Between a robot's lower body and its lifting deck we need a white housing that closes the sides and leaves the top open for service. Datum: the lower body's flat top, the centreline and the drive axle (y = 0, tail positive).

Inside, the wheel arches reach 182.5 from the centreline and 25 up. Four threaded pillars end 36 up at x = ±128, y = ±110. They carry this part and, on top of it, a flat lid 364 wide from y = -222 to 294. Two 16 mm spacers pass upward at x = ±65, y = -211.

Everything that must lift out lies within 112 of the centreline, from y = -189 to 289. Scanners need their view: stay between y = -240 and 307. The deck comes down to 53.

Staff see and touch it daily; it carries no load. We need 100 a year and can't pay for an injection mould.

A shallow white shell at a hundred a year suits vacuum forming, whose tool costs a small part of a mould. I use 3 mm ABS over a raised tool. The sides lean 3 degrees so that the shell releases as it shrinks on, and the top edge is rounded to 6.

It is 378 wide and runs from y = -229 to 301. Beside the wheel arches the leaning wall still clears by about 2. The shell starts 0.5 above the lower body, so it rests on the pillars and not on its rim. At 38.5 high its top comes to 39, and the pillars meet it from below at 36.

The service opening is 230 wide, from y = -190 to 291, just outside what must come out. That leaves a strip of only about 8 at the tail, which the lid overlaps by 3.

Opening and holes are routed after forming: 5.5 for the pillar screws and 18 for the spacers, so neither has to match the shell's shrinkage exactly.

The model, in build123d:

```python
"""Upper cover."""

from functools import cache
from build123d import *

SIDES = (1, -1)  # left, right; or tail, nose
WALL = 3
EDGE_R = 6
SHOULDER_Z = 162
SEAM = 0.5
COVER_HOLE = 5.5
WELL_R = 12
UPPER_W, UPPER_Y, UPPER_R, UPPER_Z, UPPER_DRAFT = 378, (-229, 301), 40, 201, 3
UPPER_WELL = (230, -190, 291)
LID_SCREW = (128, 110)
SHELF_SPACER = (65, -211)
SHELF_SPACER_D = 16
SPACER_HOLE = SHELF_SPACER_D + 2
HIGH = (Align.CENTER, Align.CENTER, Align.MAX)


def grid(dx, dy, x=0, y=0):
    """The corners of a rectangle about (x, y); two points if a side is 0."""
    return sorted({(x + i * dx / 2, y + j * dy / 2) for i in SIDES for j in SIDES}, reverse=True)


def above(points, z=0):
    """Places at the height z that look up."""
    return [Pos(x, y, z) for x, y in points]


SHELF_SPACERS = grid(2 * SHELF_SPACER[0], 0, 0, SHELF_SPACER[1])
LID_SCREWS = grid(2 * LID_SCREW[0], 2 * LID_SCREW[1])


def holes(places, d, depth):
    """Plain holes, down from each place."""
    with Locations(*places):
        Cylinder(d / 2, depth, align=HIGH, mode=Mode.SUBTRACT)


def span(width, y0, y1, r, z=0):
    """A rectangle with round corners, from y0 to y1."""
    with BuildSketch(Plane.XY.offset(z)) as s:
        with Locations((0, (y0 + y1) / 2)):
            RectangleRounded(width, y1 - y0, r)
    return s.sketch


def rim(part, z):
    """The edges that lie at the height z."""
    return part.edges().filter_by(lambda e: all(abs(e.position_at(u).Z - z) < 1e-4 for u in (0, 0.5, 1)))


@cache
def upper_skin(wall):
    """It stands on z = 0."""
    h = UPPER_Z - SHOULDER_Z - SEAM - wall
    with BuildPart() as p:
        extrude(span(UPPER_W - 2 * wall, UPPER_Y[0] + wall, UPPER_Y[1] - wall, UPPER_R - wall), h, taper=UPPER_DRAFT)
        fillet(rim(p, h), EDGE_R - wall)
    return p.part


@cache
def make_upper_cover():
    h = UPPER_Z - SHOULDER_Z - SEAM
    with BuildPart() as p:
        add(upper_skin(0))
        add(upper_skin(WALL), mode=Mode.SUBTRACT)
        extrude(span(*UPPER_WELL, WELL_R, h), -WALL, mode=Mode.SUBTRACT)
        holes(above(LID_SCREWS, h), COVER_HOLE, WALL)
        holes(above(SHELF_SPACERS, h), SPACER_HOLE, WALL)
    return p.part


result = make_upper_cover()
```
